- Drives one toothed conveyor belt from a through-going shaft.
- Belt: T5 pitch, 25 mm wide. It must run at 16 m/min when the shaft turns at 100 rpm.
- Shaft: hexagon, 10 mm across flats; it is slid in from the side after the pulley is in place.
- Datum: belt mid-plane. A ball bearing, 15 x 32 x 9 mm, sits on each side with its inner face at 14.5 mm; its inner ring is 20.4 mm outside.
- The housing's walls are 27 mm apart; the 32 mm bearing seats open into them.
- Torque: up to 6 N m if one belt takes all of it.
- Two in each module: 400 a year.

16 m/min at 100 rpm means 160 mm of belt a turn, which is 32 teeth of 5 mm. Toothed bar of 6061 comes with the teeth already cut, so the pulley is sawn off, turned in a collet and broached.

The toothed part is 25.6 mm wide. It covers the belt and leaves 0.7 mm to each wall. On both sides follows a 19 mm shoulder, smaller than the bearing's inner ring, so it never rubs on the outer one. The 15 mm hubs are turned 0.01 mm over size and end flush with the bearings.

The hexagon bore is 10.1 mm across flats, so the shaft slides in. It runs the full 47 mm, and 6 N m then presses its flats with only about 5 MPa on average. At the hexagon's corners 1.7 mm of hub wall remains under the bearings.

The part in FreeCAD (millimetres):

```python
"""Drive pulley."""

import math
import FreeCAD as App
import Part
from FreeCAD import Vector

LEAD_IN = 0.5
BEARING_PRESS = 0.01
BEARING_BORE = 15
BEARING_W = 9
TOOTH_PITCH = 5
T5_TEETH, T5_GROOVE = 32, (3.3, 1.6, 1.9)  # mouth, root, depth: DIN 7721-2
T5_D = round(T5_TEETH * TOOTH_PITCH / math.pi - 0.85, 1)
DRIVE_TEETH_W = 25.6
DRIVE_SHOULDER_D = 19
DRIVE_BEARING_Y = 14.5
DRIVE_HUB_D, DRIVE_HUB_END = BEARING_BORE + BEARING_PRESS, DRIVE_BEARING_Y + BEARING_W  # seats m5
HEX = 10
HEX_PLAY = 0.1


def both(size):
    return (-size / 2, size / 2)


def disc(d, z0, z1):
    return Part.makeCylinder(d / 2, z1 - z0, Vector(0, 0, z0))


def outline(points):
    """A polygon."""
    corners = [Vector(x, y, 0) for x, y in points]
    return Part.Face(Part.makePolygon(corners + corners[:1]))


def hexagon(flats):
    radius = flats / 2 / math.cos(math.pi / 6)
    angles = [i * math.pi / 3 for i in range(6)]
    return outline([(radius * math.cos(a), radius * math.sin(a)) for a in angles])


def along_z(face, zs):
    return face.translated(Vector(0, 0, zs[0])).extrude(Vector(0, 0, zs[1] - zs[0]))


def t5_teeth(zs):
    mouth, root, depth = T5_GROOVE
    # the flanks run on past the mouth, clear of the tips
    r, outer = T5_D / 2, mouth - root / 2
    profile = outline([(r - depth, -root / 2), (r + depth, -outer), (r + depth, outer), (r - depth, root / 2)])
    groove = along_z(profile, (zs[0] - 1, zs[1] + 1))
    grooves = [
        groove.rotated(Vector(0, 0, 0), Vector(0, 0, 1), i * 360 / T5_TEETH)
        for i in range(T5_TEETH)
    ]
    return disc(T5_D, *zs).cut(grooves)


hub = disc(DRIVE_HUB_D, -DRIVE_HUB_END, DRIVE_HUB_END)
hub = hub.makeChamfer(LEAD_IN, [e for e in hub.Edges if isinstance(e.Curve, Part.Circle)])
shoulder = disc(DRIVE_SHOULDER_D, -DRIVE_BEARING_Y, DRIVE_BEARING_Y)
pulley = hub.fuse(shoulder).fuse(t5_teeth(both(DRIVE_TEETH_W))).removeSplitter()
pulley = pulley.cut(along_z(hexagon(HEX + HEX_PLAY), both(2 * DRIVE_HUB_END)))

result = pulley
Part.show(result)
```
